Please design the earthed round wall that encloses a sputtering head's RF network. Heights are from the head's base plate's underside, angles anticlockwise from +x.

- Base plate: 724 mm step at 11, 719.6 mm spigot up to 30.
- Lid: skirt 724.6 mm inside, from 499 up; screws at 508, at 0, 90 and 180 degrees. The wall's top is at 517.
- Lifting arm: 104 mm wide, at 223 degrees, up to 329. The wall is lowered over it.
- Three removable covers for access, each 90 degrees wide, from 14 to 214, centred at -76, 19 and 114 degrees. Their M4 screws sit 43.3 degrees either side of each centre, at 22 (into the base plate), 107 and 188.
- Connector box at -90 degrees, from 229 to 529; its cables pass through the wall.
- Switch cable: grommet for a 27.8 mm hole, at 200 degrees, 110 high.
- A fan blows in 180 m³/h, which must leave opposite the box, above a deck at 236.

Lid and box weigh about 20 kg. No dies, 25 a year.

A wall this size without a die means sheet: 2 mm DC01, cut flat by laser with nearly all its openings, rolled to 724 mm, seam-welded and painted. Inside it measures 720 mm and so centres itself on the spigot with 0.2 mm all round.

Painted all over, the wall would have no sure earth. So the bottom rim and the inside up to 30 are masked from the paint and greased against rust, and the covers' six lowest screws pull bare steel onto the base plate.

The arm's notch is 106 mm wide and open at the bottom, so the drum can be lowered over the arm.

Each access window spans 82 degrees and is 156 mm high. That leaves 25 mm beside it for the cover's screws, and posts 82 mm wide between neighbouring windows to carry the lid. The covers' lowest screws pass through the drum into the base plate, and so hold both.

Cables enter through a window 46 degrees wide. Opposite are 21 slots of 6 x 70 mm, together 88 cm². The fan's 0.05 m³/s leave there at 5.7 m/s, and no finger gets in. Rims and slots have their edges broken by 0.4 mm. So have the access windows, the cable window and the arm's notch, on both faces of the sheet: the laser leaves them sharp, and hands and cables pass through them. This is done before painting.

CAD program (CadQuery, mm):

```python
"""Drum. Its bottom rim and its inside up to PLATE_T stay free of paint, and earth it on the base plate."""

import math
import cadquery as cq

CLEAR = {3: 3.4, 4: 4.5, 5: 5.5, 6: 6.6, 8: 9, 10: 11, 12: 13.5, 16: 17.5}
EDGE_BREAK = 0.4  # on cut edges that a hand meets


def polar(r, angle):
    return r * math.cos(math.radians(angle)), r * math.sin(math.radians(angle))


def grid(us, vs):
    return [(u, v) for u in us for v in vs]


GROMMET_HOLE = 27.8
CHAMBER_D = 724
CHAMBER_H = 305
CHAMBER_R = CHAMBER_D / 2
PLATE_T = 30  # the head's base plate
WALL_Z = 952
HEAD_Z = WALL_Z + CHAMBER_H
HOIST_ANGLE = 43
ARM_Z = 1420
ARM_H = 166
ARM_HALF = 44
ARM_T = 8
DRUM_Z = 11
DRUM_TOP = 517
DRUM_T = 2
ACCESS_ANGLES = (-76, 19, 114)
ACCESS_SPAN = 90
ACCESS_Z = (14, 214)
ACCESS_SCREWS = grid((-43.3, 43.3), (22, 107, 188))  # angle, height
LID_SCREWS = grid((0, 90, 180), [508])
COWL_Z = 229
VENT_W, VENT_Z, VENT_ANGLES = 6, (250, 320), range(60, 121, 3)
LATCH_GROMMET_AT = (200, 110)


def block(x0, x1, y0, y1, z0, z1, angle=0):
    return (
        cq.Workplane("XY")
        .box(x1 - x0, y1 - y0, z1 - z0, centered=False)
        .translate((x0, y0, z0))
        .rotate((0, 0, 0), (0, 0, 1), angle)
    )


def radial_holes(body, d, spots, r0, r1):
    for angle, z in spots:
        pin = cq.Workplane("YZ", origin=(r0, 0, z)).circle(d / 2).extrude(r1 - r0)
        body = body.cut(pin.rotate((0, 0, 0), (0, 0, 1), angle))
    return body


def skins(past):
    """Radius and flare of an opening's sides, to so far past either skin. At the skins the flare is EDGE_BREAK."""
    inner, outer = CHAMBER_R - DRUM_T, CHAMBER_R
    return [
        (inner - past, EDGE_BREAK + past),
        (inner + EDGE_BREAK, 0),
        (outer - EDGE_BREAK, 0),
        (outer + past, EDGE_BREAK + past),
    ]


def opening(side, z0, z1, mid):
    """A way through the wall, with its edges broken on both skins; side: the angle from mid, at a radius and flare."""
    section = [(r, z0 - flare) for r, flare in skins(1)] + [(r, z1 + flare) for r, flare in skins(1)[::-1]]
    ring = cq.Workplane("XZ").polyline(section).close().revolve(360, (0, 0, 0), (0, 1, 0))
    ring = ring.rotate((0, 0, 0), (0, 0, 1), 180)  # its seam lies clear of the opening
    sides = [(r, side(r, flare)) for r, flare in skins(2)]
    sides.append((600, sides[-1][1]))
    outline = [polar(r, -angle) for r, angle in sides] + [polar(r, angle) for r, angle in sides[::-1]]
    plan = cq.Workplane("XY", origin=(0, 0, z0 - 2)).polyline(outline).close().extrude(z1 - z0 + 4)
    return ring.intersect(plan).rotate((0, 0, 0), (0, 0, 1), mid)


def sector(span, z0, z1, mid=0):
    return opening(lambda r, flare: span / 2 + math.degrees(flare / r), z0, z1, mid)


def arm_notch():
    half = ARM_HALF + ARM_T + 1
    side = lambda r, flare: math.degrees(math.asin((half + flare) / r))
    return opening(side, 0, ARM_Z + ARM_H + 1 - HEAD_Z, HOIST_ANGLE + 180)


def on_vent_rim(edge):
    """Edges of the vents on the outer skin."""
    c = edge.Center()
    return (
        VENT_Z[0] - 1 < c.z < VENT_Z[1] + 1
        and c.y > CHAMBER_R / 2
        and math.hypot(c.x, c.y) > CHAMBER_R - DRUM_T / 4
    )


drum = (
    cq.Workplane("XY", origin=(0, 0, DRUM_Z))
    .circle(CHAMBER_R)
    .circle(CHAMBER_R - DRUM_T)
    .extrude(DRUM_TOP - DRUM_Z)
    .edges("%CIRCLE")
    .chamfer(EDGE_BREAK)
)
for mid in ACCESS_ANGLES:
    drum = drum.cut(sector(ACCESS_SPAN - 8, PLATE_T + 12, ACCESS_Z[1] - 16, mid))
    drum = radial_holes(drum, 4, [(mid + angle, z) for angle, z in ACCESS_SCREWS if z > PLATE_T], 350, 370)
    drum = radial_holes(drum, CLEAR[4], [(mid + angle, z) for angle, z in ACCESS_SCREWS if z < PLATE_T], 350, 370)
drum = drum.cut(sector(46, COWL_Z + 25, DRUM_TOP - 35, -90))
drum = radial_holes(drum, 4, LID_SCREWS, 350, 370)
drum = radial_holes(drum, GROMMET_HOLE, [LATCH_GROMMET_AT], 350, 370)
for angle in VENT_ANGLES:
    drum = drum.cut(block(350, 370, -VENT_W / 2, VENT_W / 2, *VENT_Z, angle))
drum = drum.edges().filter(on_vent_rim).chamfer(EDGE_BREAK)
drum = drum.cut(arm_notch())

result = drum
```
